- Ends the downward stroke of a robot's vertical shaft. Datum: the shaft's upper end.
- The shaft is Ø25, hardened. A groove for a DIN 471 25 × 1.2 retaining ring begins 4 mm below its end and runs upward.
- The collar's lower face must be 17 mm below the datum. It lands on a fixed polyurethane ring, 28 mm inside and 48 outside.
- Worst case: a 10 kg load falls 200 mm, and the ring pushes back with about 14 kN.
- At the bottom of the stroke the collar enters a round opening of Ø44 in a plastic cover.
- Nothing may stand above the shaft's end, and the collar must come off with hand tools.
- It is in plain sight and gets wiped. Dry room.
- 600 a year.

Friction alone won't hold 14 kN. An M4 screw pulls about 4 kN, and a slit ring then grips with roughly 0.15 × 2π × 4 = 4 kN. The retaining ring has to take the blow, and the clamp only keeps the collar from rattling and turning.

So the bore grips the shaft over 13 mm and ends in a shoulder right under the groove, where the retaining ring bears on it. Above that, a recess 35 mm across and 4 mm deep hides the ring and its lugs, level with the shaft's end.

The outside is 39 mm. That leaves 2.5 mm all round in the cover's opening and 2 mm of wall beside the recess. One slit, 1.5 mm wide, with the M4 screw across it at mid-grip, closes the bore. The head lies in a counterbore but juts out 1.4 mm at the side, which leaves about 1 mm there in the opening.

It is turned from 303 stainless, which cuts freely and stays clean without plating. The two outer edges are chamfered 1 mm, so that the lower one doesn't cut the polyurethane. The bore's edge at the shoulder must stay sharp: the retaining ring bears about 16 kN against a sharp edge, but less than half of that against a 1 mm chamfer.

The model, in CadQuery:

```python
"""Top collar. Bears on the circlip in its recess, so that a falling load doesn't hang on its clamp.

z = 0 is its lower face, 17 mm below the shaft's upper end, and z points up.
"""

import cadquery as cq

CLEAR = {3: 3.4, 4: 4.5, 5: 5.5, 8: 9}
LEAD_IN = 0.5
QUILL_D = 25
STOP_COLLAR_D = 39
TOP_COLLAR_H = 17
SLIT_W, CLAMP_X, CLAMP_SEAT = 1.5, 16, 4
CIRCLIP_ROOM = (35, 4)
TOP_COLLAR_GRIP = TOP_COLLAR_H - CIRCLIP_ROOM[1]  # the length of its bore, from below

ring = (
    cq.Workplane("XY")
    .circle(STOP_COLLAR_D / 2)
    .extrude(TOP_COLLAR_H)
    .edges("%CIRCLE")
    .chamfer(1)
    .faces(">Z")
    .workplane()
    .cboreHole(QUILL_D, *CIRCLIP_ROOM)
    .faces("<Z")
    .edges(cq.selectors.RadiusNthSelector(0))
    .chamfer(LEAD_IN)
)

slit = cq.Workplane("XY").box(STOP_COLLAR_D, SLIT_W, TOP_COLLAR_H, centered=(False, True, False))

clamp = cq.Workplane("XZ", origin=(CLAMP_X, 0, TOP_COLLAR_GRIP / 2))
head = (
    clamp.circle(CLEAR[4] / 2)
    .extrude(STOP_COLLAR_D / 2)
    .union(clamp.workplane(offset=CLAMP_SEAT).circle(7.5 / 2).extrude(STOP_COLLAR_D / 2))
)
thread = clamp.circle(4 / 2).extrude(-STOP_COLLAR_D / 2)

result = ring.cut(slit).cut(head).cut(thread)
```
